A pinion hangs on a motor shaft that points down, inside a robot's grease-filled gear room. This part keeps it from sliding off.

Datum: the pinion's lower end face.

- Pinion: bore 42, with a keyway 12 wide that runs out at the lower end face and reaches 24.3 from the axis; tooth roots at 76 diameter; about 2 kg. Its upper end rests on the shaft's collar.
- The shaft ends 1 above the datum, and has an M10 thread in its centre.
- M10 cap screw of class 12.9 with thread lock, head 16 across and 10 high.
- The floor of the gear room lies 18 below the datum.
- Straight teeth, so no thrust; there are shocks when the motor reverses or the arm hits a stop.
- 300 a year.

The washer has to bridge a 42 mm bore and rest on the pinion, not on the shaft. Because the shaft ends 1 mm short, the screw draws the pinion up against its collar.

- At 54 across it overlaps the bore by 6, and the keyway by 2.7 in the middle and 2.0 at its corners, and stays inside the tooth roots.
- It is 5 thick. With the 10 mm screw head that takes 15 of the 18 mm, and leaves 3 to the floor.
- The hole of 11 is the normal clearance for M10.

A standard M10 washer would fall into the bore, so this one is turned from C45 bar, drilled and parted off in one clamping. Beyond the screw's own pull it carries little more than the pinion's weight.

That pull sets the limit. From the edge of the screw's head to the edge of the bore is 13 mm, and the washer's ring is 21.5 wide; in C45 with a yield point of 305 MPa it gives way at 2π x 21.5 x 305 x 5² / 4 / 13 = 19,800 N. At its full 83 N m the screw pulls about 47 kN, and would dish the washer into the bore until it met the shaft. So the screw must be tightened to 15 N m and no more. That gives about 8.5 kN, which is ample for a pinion of 2 kg, and the washer then needs no hardening.

The part in FreeCAD (millimetres):

```python
"""Washer that holds the pinion on the motor shaft. z = 0 lies on the pinion's lower end face, and z points down, toward the screw's head."""

import FreeCAD as App
import Part
from FreeCAD import Vector

washer_d = 54
washer_t = 5
clear = 11  # hole for an ISO 4762 cap screw, M10

washer = Part.makeCylinder(washer_d / 2, washer_t)
hole = Part.makeCylinder(clear / 2, washer_t + 2, Vector(0, 0, -1))
washer = washer.cut(hole)

result = washer
Part.show(result)
```
